The base carries a 2 m welding robot and lets its cables in. Heights are from the floor; the origin is the vertical turning axis.

- Floor: four M16 threads on a 260 mm square, and two 8 mm dowels.
- Reducer output: pilot 176, seat at height 108, nine M12 threads on a 130 circle facing down, bore 80. It takes grease through its seat at radius 53. Its 250 case turns above, up to height 172.
- The turret turns above 172 within radius 160, and above 178 outside. Its stop dog, 38 wide, sweeps radii 167 to 185 down to height 158. It must be stopped at 162° each way, on 20 × 10 buffers with M6 studs.
- A 282 × 144 connector plate stands upright 295 behind the axis, held by six M5 screws on a gasket squeezed to 0.8. A 40 mm harness runs from it into the bore. The harness's clamp hangs on a bracket with two M6 screws, 56 apart at height 112, on a wall 165 behind the axis.
- A cable sleeve with an O-ring enters the bore from below. Three M5 screws on a 93 circle hold its flange under the deck.
- At the axis's zero an 8 mm gauge pin passes through the turret into the base, at radius 148 and 15° to the left of the front.
- Loads: 2,800 N m overturning, 1,600 N m about the axis.
- Workshop floor, spatter. 200 a year.

Mass here loads no axis, so grey iron is the cheap and stiff choice. Reducer well, cable tunnel and connector box are awkward to weld, and one core forms them in a sand casting.

The reducer sits on a deck, 24 thick under its seat, and is bolted from below. Overturning pulls the worst M12 with 4 × 2,800 / (9 × 0.13) = 9.6 kN, or 114 MPa. A drum 326 across at its foot surrounds the case and ends at 170, 2 below the turret.

The connector box stops at 155, so the dog passes 3 above it. The stop block rises behind the drum, with one buffer on each side.

The underside is relieved by 2 mm under the box and at the middle of the front and side edges, so those edges bear near the bolts.

A grease hole is drilled through drum and deck, and meets a 6 mm riser at radius 53. A 20° lead-in under the deck lets a cable sleeve's O-ring enter from below.

The part in build123d (millimetres):

```python
"""Base."""

import math
from collections import namedtuple
from functools import cache
from build123d import *

STOCK = 3  # machining stock on castings
DRAFT = math.tan(math.radians(1))
LEAD_IN = 0.5  # chamfer of seats and turned edges
FACE_GROOVE = 1.5
GASKET_GAP = 0.8
BUFFER_D, BUFFER_HIGH, BUFFER_STUD = 20, 10, (6, 10)  # polyurethane buffers on the hard stops
ZERO_PIN = 8  # at the axis's zero a gauge pin passes through a reamed hole in the turret into one in the drum's top
Cycloid = namedtuple("Cycloid", "flange thick spigot depth output proud case_circle case_screw output_circle output_screw output_count bore")
J1_GEAR = Cycloid(250, 22, 199, 8, 176, 42, 233, 10, 130, 12, 9, 80)
FOOT, FOOT_THICK, FOOT_HOLES = 330, 24, 260
DRUM_D, DRUM_TOP = 326, 170
BOX_BACK, BOX_HALF, BOX_TOP = -295, 152, 155
DECK_UNDER, DECK_TOP = 84, 112
SLEEVE_CIRCLE = 93
DATUM_START, FOOT_RELIEF, RELIEF_HALF = 29, 2, 38
BOX_WALL, TUNNEL_FLOOR, TUNNEL_ROOF = -165, 25, 85
PANEL_MIDDLE = 80
DISC_UNDER = 172
DOG_X = 176
DOG_HALF = 19
J1_MEETS = 162
DRILL_POINT, JIG_POINT = 140, 118  # carbide drills on the machines, HSS on the drill press
Flat = namedtuple("Flat", "up level outline stock")  # an open face, milled over the rectangle or disc `outline`
Pocket = namedtuple("Pocket", "up level outline depth")  # a recess inside the corners (u, v, radius)
Bore = namedtuple("Bore", "up level spot d depth cored lead", defaults=(0, LEAD_IN))  # cored: its size before milling
Drilled = namedtuple("Drilled", "up level spots d depth cbore sunk reamed tip", defaults=(0, 0, False, DRILL_POINT))  # cbore, sunk: its counterbore
Tapped = namedtuple("Tapped", "up level spots d thread through", defaults=(False,))
Spotfaced = namedtuple("Spotfaced", "up level spots d depth")  # flat seats for washers, in a cast face
Mouth = namedtuple("Mouth", "up level spot d depth angle")  # the long lead-in of a bore that an O-ring is pushed into
Disc = namedtuple("Disc", "spot d")
Slanted = namedtuple("Slanted", "place hole")  # holes given in the frame of a face that looks along no axis
WAYS = {s + a: Vector(*(int(s + "1") * (a == b) for b in "XYZ")) for s in "+-" for a in "XYZ"}
PITCH = {3: 0.5, 4: 0.7, 5: 0.8, 6: 1, 8: 1.25, 10: 1.5, 12: 1.75, 14: 2, 16: 2}  # ISO 261, coarse
TAP_DRILL = {3: 2.5, 4: 3.3, 5: 4.2, 6: 5, 8: 6.8, 10: 8.5, 12: 10.2, 14: 12, 16: 14}
CLEAR = {3: 3.4, 4: 4.5, 5: 5.5, 6: 6.6, 8: 9, 10: 11, 12: 13.5, 16: 18}  # ISO 273, medium, but M16 has 18 instead of 17.5


def point(up, level, spot=(0, 0)):
    place = list(spot[:2])
    place.insert("XYZ".index(up[1]), level)
    return Vector(*place)


def on(up, level, spot=(0, 0)):
    """The plane of a face, its normal pointing out of the metal."""
    return Plane(point(up, level, spot), x_dir=(0, 1, 0) if up[1] == "X" else (1, 0, 0), z_dir=WAYS[up])


def polar(radius, angle, centre=(0, 0)):
    return centre[0] + radius * math.cos(math.radians(angle)), centre[1] + radius * math.sin(math.radians(angle))


def ring(d, count, start=0, centre=(0, 0)):
    return [polar(d / 2, start + 360 * k / count, centre) for k in range(count)]


def grid(u, v, centre=(0, 0)):
    return [(centre[0] + a * u / 2, centre[1] + b * v / 2) for a, b in ((1, 1), (-1, 1), (-1, -1), (1, -1))]


def block(u0, u1, v0, v1, radius=0):
    return [(u0, v0, radius), (u1, v0, radius), (u1, v1, radius), (u0, v1, radius)]


def turned_by(spots, angle, centre=(0, 0)):
    return [(*polar(math.hypot(u, v), angle + math.degrees(math.atan2(v, u)), centre), *rest) for u, v, *rest in spots]


def inset(corners, by):
    """The same outline, drawn in by `by` all round."""
    spots = [Vector(*c[:2]) for c in corners]
    hand = math.copysign(1, sum(a.cross(b).Z for a, b in zip(spots, spots[1:] + spots[:1])))
    moved = []
    for k, corner in enumerate(corners):
        a, b = (spots[k] - spots[k - 1]).normalized(), (spots[(k + 1) % len(spots)] - spots[k]).normalized()
        place = spots[k] + Vector(-a.Y - b.Y, a.X + b.X) * (hand * by / (1 + a.dot(b)))
        radius = corner[2] if len(corner) > 2 else 0
        moved.append((place.X, place.Y, radius and max(radius - by * math.copysign(1, hand * a.cross(b).Z), 0.5)))
    return moved


def contour(corners, up="+Z", level=0):
    """A closed wire through corners (u, v, radius), on a face."""
    if isinstance(corners, Wire):
        return corners
    if isinstance(corners, Disc):
        return Wire.make_circle(corners.d / 2, on(up, level, corners.spot))
    spots, bends = [point(up, level, c) for c in corners], []
    for k, corner in enumerate(corners):
        here, radius = spots[k], corner[2] if len(corner) > 2 else 0
        a, b = (spots[k - 1] - here).normalized(), (spots[(k + 1) % len(spots)] - here).normalized()
        half = math.radians(a.get_angle(b)) / 2
        run, rise = radius / math.tan(half), radius / math.sin(half) - radius
        bends.append((here + a * run, here + (a + b).normalized() * rise, here + b * run) if radius else (here,))
    edges = []
    for bend, after in zip(bends, bends[1:] + bends[:1]):
        edges += [Edge.make_three_point_arc(*bend)] if len(bend) > 1 else []
        edges += [Edge.make_line(bend[-1], after[0])] if (bend[-1] - after[0]).length > 1e-4 else []
    return Wire(edges)


def prism(corners, axis, start, end):
    return Solid.extrude(Face(contour(corners, "+" + axis, start)), WAYS["+" + axis] * (end - start))


def rod(d, axis, start, end, spot=(0, 0)):
    return Solid.make_cylinder(d / 2, abs(end - start), on("+" + axis, min(start, end), spot))


def drafted(corners, axis, parting, *ends, edge=0):
    """An outline drawn away from the parting to each end, with draft, and with a radius round the end faces."""
    levels = sorted({parting, *ends})
    if isinstance(corners, Disc):
        return lathed([(0, levels[0]), *((corners.d / 2 - DRAFT * abs(v - parting), v, edge * (v != parting)) for v in levels), (0, levels[-1])], axis, corners.spot)
    body = Solid.make_loft([contour(inset(corners, DRAFT * abs(v - parting)), "+" + axis, v) for v in levels], ruled=True)
    rims = [e for e in body.edges() for v in ends if all(abs(e.position_at(t).dot(WAYS["+" + axis]) - v) < 1e-4 for t in (0, 0.5, 1))]
    return body.fillet(edge, rims) if edge else body


def flank(corners, k, axis, parting, level):
    """The middle of the side that ends at corner k of a drafted outline, at a level; z points out of the metal, x along the side."""
    spots, pull = [point("+" + axis, level, c) for c in inset(corners, DRAFT * abs(level - parting))], WAYS["+" + axis]
    middle, along = (spots[k - 1] + spots[k]) / 2, (spots[k] - spots[k - 1]).normalized()
    out = along.cross(pull) * math.copysign(1, along.cross(pull).dot(middle - spots[k - 2]))
    return Plane(middle, x_dir=along, z_dir=out + pull * math.copysign(DRAFT, level - parting)).location


def lathed(profile, axis="Z", spot=(0, 0)):
    """The half section (radius, length, corner radius), revolved about an axis."""
    return on("+" + axis, 0, spot) * Solid.revolve(Face(contour(profile, "+Y")), 360, Axis.Z)


def drill_depth(hole):
    """How deep the full diameter is drilled."""
    if isinstance(hole, Tapped):
        return hole.thread + (0.5 if hole.through else 3 * PITCH[hole.d])
    return hole.depth + hole.reamed


def removed(f):
    """The metal that a feature takes away."""
    if isinstance(f, Slanted):
        return [f.place * shape for shape in removed(f.hole)]
    sense = int(f.up[0] + "1")
    if isinstance(f, Flat):
        return [prism(f.outline, f.up[1], f.level, f.level + sense * (f.stock + 1))]
    if isinstance(f, Pocket):
        return [prism(f.outline, f.up[1], f.level - sense * f.depth, f.level + sense * 0.5)]
    if isinstance(f, Bore):
        mouth = [(f.d / 2, -f.lead), (f.d / 2 + f.lead, 0), (f.d / 2 + f.lead, 0.01)] if f.lead else [(f.d / 2, 0.01)]
        return [on(f.up, f.level, f.spot) * lathed([(0, -f.depth), (f.d / 2, -f.depth), *mouth, (0, 0.01)])]
    if isinstance(f, Mouth):
        rim = f.d / 2 + (f.depth + 1) * math.tan(math.radians(f.angle))
        return [on(f.up, f.level, f.spot) * lathed([(0, -f.depth), (f.d / 2, -f.depth), (rim, 1), (0, 1)])]
    if isinstance(f, Spotfaced):
        return [rod(f.d, f.up[1], f.level - sense * f.depth, f.level + sense, spot) for spot in f.spots]
    r, deep = (TAP_DRILL[f.d] if isinstance(f, Tapped) else f.d) / 2, drill_depth(f)
    side = [(0, -deep - r / math.tan(math.radians(getattr(f, "tip", DRILL_POINT) / 2))), (r, -deep)]
    if isinstance(f, Tapped):
        side += [(r, -f.thread - 0.1 * f.through), (f.d / 2, -f.thread - 0.1 * f.through), (f.d / 2, 0.01)]
    else:
        side += [(r, -f.sunk), (f.cbore / 2, -f.sunk), (f.cbore / 2, 0.01)] if f.cbore else [(r, 0.01)]
    shape = lathed([*side, (0, 0.01)])
    return [on(f.up, f.level, s) * shape for s in f.spots]


def machine(features):
    """Cuts faces, seats and holes from the part that is being built."""
    for f in features:
        add(removed(f), mode=Mode.SUBTRACT, clean=False)


def gauge_hole(up, level, spot, depth, d=ZERO_PIN):
    return Drilled(up, level, [spot], d, depth, reamed=True)


def buffer_thread(place):
    return Slanted(place, Tapped("+Z", 0, [(0, 0)], BUFFER_STUD[0], BUFFER_STUD[1] + 1))


J1_OUTPUT_Z = DISC_UNDER - J1_GEAR.thick - J1_GEAR.proud
FLOOR_BOLTS = Drilled("+Z", FOOT_THICK, grid(FOOT_HOLES, FOOT_HOLES), CLEAR[16], FOOT_THICK + 1)
J1_OUTPUT_BOLTS = Drilled("-Z", DECK_UNDER, ring(J1_GEAR.output_circle, J1_GEAR.output_count), CLEAR[J1_GEAR.output_screw], DECK_TOP - DECK_UNDER)
SLEEVE_SCREWS = Tapped("-Z", DECK_UNDER, ring(SLEEVE_CIRCLE, 3, 20), 5, 12)
PANEL_SEAT, PANEL_WINDOW = BOX_BACK + GASKET_GAP, block(-122, 122, FOOT_THICK - 1, 137, 8)
PANEL_SCREWS = Tapped("-X", PANEL_SEAT, [*grid(268, 112, (0, PANEL_MIDDLE)), (0, 14), (0, 144)], 5, 12)
FOOT_DOWELS = Drilled("+Z", FOOT_THICK, [(-153, -FOOT_HOLES / 2), (FOOT_HOLES / 2, 153)], 8, FOOT_THICK + 1, reamed=True, tip=JIG_POINT)
HANGER_SCREWS = Tapped("-X", BOX_WALL, [(side * 28, 112) for side in (1, -1)], 6, 14)  # reached through the connector plate's window
SLEEVE_MOUTH = Mouth("-Z", DECK_UNDER, (0, 0), J1_GEAR.bore, 3, 20)  # to ISO 3601-2
SEAT_SEAL_D = J1_GEAR.bore + 8  # an O-ring under the reducer keeps its grease out of the joint
J1_ZERO = polar(148, 15)
GREASE_SPOT, GREASE_Z, GREASE_SEAL_D = polar(53, 100), 96, 11
J1_INLET = Tapped("+Y", DRUM_D / 2 - 2, [(GREASE_SPOT[0], GREASE_Z)], 12, 16)
J1_GREASE_WAY = Drilled("+Y", J1_INLET.level, J1_INLET.spots, TAP_DRILL[12], 112, tip=JIG_POINT)
BASE_BORINGS = [Drilled("+Z", J1_OUTPUT_Z, [GREASE_SPOT], 6, J1_OUTPUT_Z - GREASE_Z, GREASE_SEAL_D, FACE_GROOVE), gauge_hole("+Z", DRUM_TOP, J1_ZERO, 12)]
STOP_SIDE = turned_by([(DOG_X + u, DOG_HALF + BUFFER_HIGH, 1) for u in (-11, 11)], J1_MEETS)
J1_STOP, J1_STOP_TOP = [*STOP_SIDE, *((x, -y, r) for x, y, r in STOP_SIDE[::-1])], DRUM_TOP + STOCK
J1_BUFFERS = [buffer_thread(flank(J1_STOP, k, "Z", BOX_TOP - 5, BOX_TOP + 1 + BUFFER_D / 2)) for k in (1, 3)]
BASE_CUTS = [
    Flat("-Z", 0, block(-380, 250, -250, 250), STOCK),
    Flat("-Z", DECK_UNDER, Disc((0, 0), 160), STOCK),
    Flat("+Z", DRUM_TOP, Disc((0, 0), DRUM_D + 4), STOCK),
    Bore("+Z", DECK_TOP, (0, 0), J1_GEAR.output, DECK_TOP - J1_OUTPUT_Z, J1_GEAR.bore - 2 * STOCK),
    Bore("+Z", J1_OUTPUT_Z, (0, 0), SEAT_SEAL_D, FACE_GROOVE, J1_GEAR.bore - 2 * STOCK, 0),
    Bore("+Z", J1_OUTPUT_Z - FACE_GROOVE, (0, 0), J1_GEAR.bore, J1_OUTPUT_Z - DECK_UNDER + STOCK, J1_GEAR.bore - 2 * STOCK),
    Flat("-Z", FOOT_THICK + 2, block(DATUM_START, 185, -185, -160, 10), 30),  # datum edges of the foot
    Flat("-Z", FOOT_THICK + 2, block(160, 185, -185, -DATUM_START - 5, 10), 30),
    Flat("-Z", FOOT_RELIEF, block(-380, -FOOT / 2 - 1, -250, 250), FOOT_RELIEF),
    *(Flat("-Z", FOOT_RELIEF, turned_by(block(130, 185, -RELIEF_HALF, RELIEF_HALF, 10), angle), FOOT_RELIEF) for angle in (-90, 0, 90)),
    Flat("-Z", PANEL_MIDDLE, block(BOX_BACK - 22, PANEL_SEAT, -175, 175), PANEL_MIDDLE + STOCK),
    Flat("+Z", PANEL_MIDDLE - 2, block(BOX_BACK - 22, PANEL_SEAT, -175, 175), PANEL_MIDDLE),
    SLEEVE_MOUTH, J1_OUTPUT_BOLTS, SLEEVE_SCREWS, FLOOR_BOLTS, FOOT_DOWELS, PANEL_SCREWS, HANGER_SCREWS, J1_INLET, J1_GREASE_WAY, *BASE_BORINGS]


@cache
def base_outside():
    side = [(-96, 127), (-128, 104, 16), (-196, 104, 30), (-229, BOX_HALF, 12), (BOX_BACK - 5, BOX_HALF, 12)]
    with BuildPart() as base:
        add(drafted(block(-FOOT / 2, FOOT / 2, -FOOT / 2, FOOT / 2, 8), "Z", -STOCK, FOOT_THICK, edge=2))
        add(drafted(block(BOX_BACK + 10, -FOOT / 2 + 10, 1 - BOX_HALF, BOX_HALF - 1), "Z", -STOCK, FOOT_THICK - 1))
        add(drafted(Disc((0, 0), DRUM_D), "Z", -STOCK, DRUM_TOP + STOCK))
        cove = [(0, FOOT_THICK - 1), (DRUM_D / 2 + 14, FOOT_THICK - 1), (DRUM_D / 2 - 0.5, FOOT_THICK + 0.5, 7), (DRUM_D / 2 - 1.5, FOOT_THICK + 12), (0, FOOT_THICK + 12)]
        add(lathed(cove) & drafted(block(2.5 - FOOT / 2, FOOT / 2 - 2.5, 2.5 - FOOT / 2, FOOT / 2 - 2.5), "Z", FOOT_THICK - 2, 40))
        add(drafted([*side, *((x, -y, *r) for x, y, *r in side[::-1])], "Z", -STOCK, BOX_TOP, edge=8))
        add(drafted(J1_STOP, "Z", BOX_TOP - 5, J1_STOP_TOP))
        add(drafted(block(-175, -150, -20, 20, 2), "Z", BOX_TOP - 5, DRUM_TOP - 1))  # ties the stop to the drum
    return base.part


@cache
def base_rooms():
    """Reducer well, cable room and connector box."""
    with BuildPart() as rooms:
        under, neck = DECK_UNDER - STOCK, J1_GEAR.bore / 2 - STOCK
        add(lathed([(0, -35), (89, -35), (90, -STOCK), (90, FOOT_THICK), (124, FOOT_THICK, 8), (124, under, 8), (neck, under), (neck, DECK_TOP), (131, DECK_TOP, 8), (133, DRUM_TOP + STOCK), (132, 205), (0, 205)]))
        add(prism(block(-82, 82, TUNNEL_FLOOR, TUNNEL_ROOF, 8), "X", -215, -90))
        add(prism(block(-83, 83, FOOT_THICK, 136, 8), "X", -255, BOX_WALL))
        add(prism(PANEL_WINDOW, "X", BOX_BACK - 6, -245))
    return rooms.part


outside = base_outside()
rooms = base_rooms()
features = BASE_CUTS + J1_BUFFERS

with BuildPart() as casting:
    add(outside)
    add(rooms, mode=Mode.SUBTRACT, clean=False)
    machine(features)

result = casting.part
```
